- This plate presses four arm roots down onto the floor plate of a quadcopter.
- Datum: aircraft centre, X to the side, Y to the tail. The arms are 5 mm thick and leave the centre at 39.7 degrees to the X axis.
- Eight M3 screws come up from below at (±8, ±6.5) and (±6.5, ±32). They must tighten from below with one tool, with the circuit boards in place.
- Four M3 board screws pass at (±15.25, ±15.25), each with a nut and washer on top.
- The floor plate supports each arm out to 33.5 mm from the centre.
- A circuit board lies 4.1 mm above this plate. Posts of 3 mm radius stand at (±15.25, ±47).
- Load: each arm is lifted by 25 N at 142.5 mm from the centre. The plate's own give may add no more than 0.5 mm to the rise there.
- One per aircraft, 1,500 a year.

The arm levers up against the plate's outer edge. Taking moments about the inner screw, 10.3 mm out, the edge sees 25 x 132 / 23 = 143 N, acting 12 mm beyond the board screw. At least 31 mm of plate width resists it there. In 2 mm aluminium that is 1,700 / 20.6 = 83 MPa, and the edge gives 0.06 mm, or 0.3 mm at the motor. Phenolic laminate, a tenth as stiff, would give 3 mm. So I rout the plate from 6061-T6 sheet and anodise it.

The eight screw holes are 4.25 mm, +0.08/-0, for press nuts: the screws then tighten from below with one key. The nuts stand 1.5 mm high, which leaves 2.6 mm under the board. The shank of an M3 press nut measures up to 4.22 mm, so a 4.2 mm hole would be up to 0.02 mm too tight for it.

The plate is a broad piece with a shallow waist on its two long sides, and it follows each arm to 33.5 mm. Its ends run to Y = ±38.5, which keeps 4.4 mm of metal beyond the outer nut holes. A 7 mm hole opens the centre.

The model, in build123d:

```python
"""Clamp plate."""

import math
from build123d import *

DIAGONAL = 285
MOTOR_Y = 91
REACH = DIAGONAL / 2
ARM_ANGLE = math.degrees(math.asin(MOTOR_Y / REACH))
ROTORS = {"front left": (1, -1, -1, -23), "rear left": (1, 1, 1, -25), "rear right": (-1, 1, -1, -48), "front right": (-1, -1, 1, -22)}
CORNERS = [(side, end) for side, end, _, _ in ROTORS.values()]
PLATE_T = 2
M3_CLEAR = 3.2
STACK = 30.5 / 2  # the standard 30.5 mm M3 stack pattern
OUTER_SCREW = (6.5, 32)
INNER_SCREW = (8, 6.5)
PRESS_NUT_HOLE = 4.25  # +0.08/-0, for a shank of up to 4.22 mm
NOTCH_X = 24  # where the front and rear arm of one side meet
CLAMP_REACH = 33.5  # along each arm
CLAMP_END = 38.5  # a nut hole's width of plate beyond the outer press nuts
VENT_D = 7


def outline(corners):
    """A face from corners (x, y, radius)."""
    with BuildSketch(mode=Mode.PRIVATE) as sketch:
        with BuildLine():
            FilletPolyline([c[:2] for c in corners], radius=[c[2] for c in corners], close=True)
        make_face()
    face = sketch.sketch.face()
    return face if face.normal_at().Z > 0 else -face


def both_sides(half):
    """The corners of an outline that is symmetric about x = 0."""
    right = [c for c in half if c[0] > 0]
    return right + [(-x, y, r) for x, y, r in reversed(right)]


def four(point):
    return [(side * point[0], end * point[1]) for side, end in CORNERS]


def from_arm(along, across):
    """A point of the rear left arm, seen from the frame."""
    a = math.radians(ARM_ANGLE)
    return along * math.cos(a) - across * math.sin(a), along * math.sin(a) + across * math.cos(a)


def clamp_flank():
    """The edge that bottom and clamp plate share with the arm roots, from front arm to rear arm."""
    bend, end = from_arm(26, -8.2), from_arm(CLAMP_REACH, -6.7)
    return [(end[0], -end[1], 0.5), (bend[0], -bend[1], 18), (NOTCH_X - 0.5, 0, 8), (*bend, 18), (*end, 0.5)]


def clamp_edge_y(x):
    """Where the edge that crosses an arm passes x."""
    a = math.radians(ARM_ANGLE)
    return (CLAMP_REACH - x * math.cos(a)) / math.sin(a)


STACK_HOLES = four((STACK, STACK))
ARM_SCREWS = four(OUTER_SCREW) + four(INNER_SCREW)

x = 13.5
edge = [(x, -CLAMP_END, 2), (x + 2, -clamp_edge_y(x + 2), 2)] + clamp_flank() + [(x + 2, clamp_edge_y(x + 2), 2), (x, CLAMP_END, 2)]
with BuildPart() as plate:
    with BuildSketch():
        add(outline(both_sides(edge)))
    extrude(amount=PLATE_T)
    with Locations(STACK_HOLES):
        Hole(M3_CLEAR / 2)
    with Locations(ARM_SCREWS):
        Hole(PRESS_NUT_HOLE / 2)
    Hole(VENT_D / 2)

result = plate.part
```
